- Closes the operator's end of a 90 kg cabinet on castors, and holds a gauge, a charge valve and a trim plate.
- Datum, in mm: middle of the base pan's end edge, at its underside; x to the right, seen from outside.
- The pan's floor, 3 thick, ends in the datum plane. Its side flanges, 15 high and 470 apart outside, stop 12.3 short of it.
- A lift-off cover leaves 470 between its sides and 436.5 under its top. Its front rim ends 4 before the datum plane.
- Gauge at (0, 207): body 65, flange 86, three M3 screws from outside on a 76 circle, one at the top.
- Charge valve at (0, 113): thread M14, hexagon 19.
- Trim plate: M4 studs at (±180, 349) and (0, 287).
- Controls on a box behind, centred on x = -155, 50 wide, from 81 to 230 high, must stay in reach.
- Indoors, 5 to 40 °C; 400 a year.

The panel has to stiffen an open pan and give several fittings a flat face. It is laser-cut from 3 mm DC01, bent, welded to the pan and powder-coated with it.

- **Flanges:** both sides and the top are turned back 15, which stiffens the sheet without a frame. The side flanges fill the gap that the pan's flanges leave, but for 0.3. The lower edge stays flat, because it laps the end of the pan's floor and is welded there.
- **Outside size:** 469.2 wide and 436 high. The cover passes with 0.4 on each side and 0.5 above.
- **Gauge:** a 66 hole takes the body, and the flange hides its edge. The M3 threads are cut in the sheet itself; 3 mm gives six turns at 0.5 pitch, so no nuts are needed behind.
- **Controls:** one window, 64 x 168, leaves 7 beside them and at least 8 above and below.
- **Other holes:** 14.5 for the valve and 4.5 for the studs.

The part in build123d (millimetres):

```python
"""Front panel. The datum plane, in which the pan's floor ends, is y = 3 here; x and z count from the datum."""

from math import cos, radians, sin, tan
from build123d import *

Z = Vector(0, 0, 1)
SIDES = (-1, 1)
CUT = Mode.SUBTRACT


def polar(r, angle, z=0):
    return Vector(r * cos(radians(angle)), r * sin(radians(angle)), z)


WIDTH = 473
DECK = 74
COVER_T = 1.5
CHASSIS_T, CHASSIS_R, FLANGE, COVER_PLAY, CORNER_GAP = 3, 2, 15, 0.4, 0.2
HALF_W = WIDTH / 2 - COVER_T
PANEL_TOP = 510
FASCIA_STUDS = [(-180, 423), (0, 361), (180, 423)]
GAUGE_Z, GAUGE_D, GAUGE_PCD, CHARGE_Z, CHARGE_D = 281, 65, 76, 187, 14
GAUGE_SCREWS = [polar(GAUGE_PCD / 2, 90 + 120 * k) for k in range(3)]
FRONT_X = 155


def block(xs, ys, zs, mode=Mode.ADD):
    with Locations((min(xs), min(ys), min(zs))):
        Box(abs(xs[1] - xs[0]), abs(ys[1] - ys[0]), abs(zs[1] - zs[0]), align=Align.MIN, mode=mode)


def rounded_path(corners, radius):
    """Straights and bends of one radius through corner points."""
    corners = [Vector(c) for c in corners]
    edges, last = [], corners[0]
    for before, corner, after in zip(corners, corners[1:], corners[2:]):
        come, go = (corner - before).normalized(), (after - corner).normalized()
        setback = radius * tan(radians(come.get_angle(go)) / 2)
        start, end = corner - come * setback, corner + go * setback
        if (start - last).length > 1e-4:
            edges.append(Edge.make_line(last, start))
        edges.append(Edge.make_tangent_arc(start, come, end))
        last = end
    return [*edges, Edge.make_line(last, corners[-1])]


def folded(plane, corners, t, r):
    """The section of a folded sheet, from the corners of its middle line."""
    with BuildSketch(plane) as section:
        trace(rounded_path(corners, r + t / 2), t)
    return section.sketch


def end_panel():
    """A panel with its outer face on y = 0, and three flanges toward +y."""
    t, edge, top, bend = CHASSIS_T, HALF_W - COVER_PLAY - CHASSIS_T / 2, PANEL_TOP - DECK, CHASSIS_T + CHASSIS_R
    extrude(folded(Plane.XY, [(-edge, FLANGE), (-edge, t / 2), (edge, t / 2), (edge, FLANGE)], t, CHASSIS_R), top - bend, Z)
    extrude(folded(Plane.YZ, [(t / 2, top - FLANGE), (t / 2, top - t / 2), (FLANGE, top - t / 2)], t, CHASSIS_R), HALF_W - COVER_PLAY - bend, both=True)
    block((-edge - t / 2, edge + t / 2), (bend + 1, FLANGE), (top - t, top))
    for s in SIDES:
        block((s * edge - t / 2, s * edge + t / 2), (bend + 1, FLANGE), (top - bend, top - t - CORNER_GAP))


with BuildPart() as p:
    end_panel()
    with BuildSketch(Plane.XZ):
        with Locations((0, GAUGE_Z - DECK)):
            Circle(GAUGE_D / 2 + 0.5)
            with Locations(*GAUGE_SCREWS):
                Circle(1.5)
        with Locations((0, CHARGE_Z - DECK)):
            Circle(CHARGE_D / 2 + 0.25)
        with Locations(*[(x, z - DECK) for x, z in FASCIA_STUDS]):
            Circle(2.25)
        with Locations((-FRONT_X, 228 - DECK)):
            RectangleRounded(64, 168, 4)  # window for the controls
    extrude(amount=-CHASSIS_T, mode=CUT)

result = p.part
```
